What keeps a starter pinion from being pulled out of its clutch is a stop in a groove round its waist. Heights are from the flat ring that the stop lies on.
- Groove: 17.3 mm diameter, from −0.1 to 1.75 in its middle position, moving 0.1 mm either way, with 0.5 mm corner radii. The race behind it is 27 mm, the teeth in front 25.8 mm, so nothing closed can be slipped on.
- A sheet cap 0.5 mm thick presses the stop down. Its inside corner starts to curve at 42 mm diameter, and it must stay clear of the teeth.
- The pinion turns against the stop now and then, greased.
- Forward pull: up to 100 N.
- 50,000 drives a year.

A closed ring cannot reach the groove, so the stop is two halves pushed in from the sides. They are blanked from hardened spring strip, because the race's edge may rub on them, and tumbled.

At 0.8 mm thick, with the 0.5 mm cap on top, the stack ends at 1.3 mm, which leaves at least 0.35 mm to the teeth. The bore is 18.6 mm. The groove's corner radii end at 18.3 mm, so the halves lie flat against the race and don't ride up on them. They still overlap the race by 4.2 mm, ample for 100 N.

The outside is 42 mm, exactly where the cap's corner begins, so the cap presses on the flat and keeps the halves from moving outward. A 0.2 mm gap between the halves makes sure that they never meet before they are seated. The corners are rounded to 0.6 mm for the blanking punch.

The model, in FreeCAD:

```python
"""Half washer."""

import math

import FreeCAD as App
import Part
from FreeCAD import Vector

HALF_T, HALF_D, HALF_BORE, HALF_GAP, HALF_CORNER = 0.8, 42, 18.6, 0.2, 0.6

x = HALF_GAP / 2
r_out = HALF_D / 2
r_in = HALF_BORE / 2
y_out = math.sqrt(r_out**2 - x**2)
y_in = math.sqrt(r_in**2 - x**2)

profile = Part.Wire([
    Part.Arc(Vector(x, -y_out, 0), Vector(r_out, 0, 0), Vector(x, y_out, 0)).toShape(),
    Part.LineSegment(Vector(x, y_out, 0), Vector(x, y_in, 0)).toShape(),
    Part.Arc(Vector(x, y_in, 0), Vector(r_in, 0, 0), Vector(x, -y_in, 0)).toShape(),
    Part.LineSegment(Vector(x, -y_in, 0), Vector(x, -y_out, 0)).toShape(),
])
washer = Part.Face(profile).extrude(Vector(0, 0, HALF_T))

corners = [
    e for e in washer.Edges
    if abs(e.Vertexes[0].Z - e.Vertexes[-1].Z) > HALF_T / 2
]
washer = washer.makeFillet(HALF_CORNER, corners)

result = washer
Part.show(result)
```
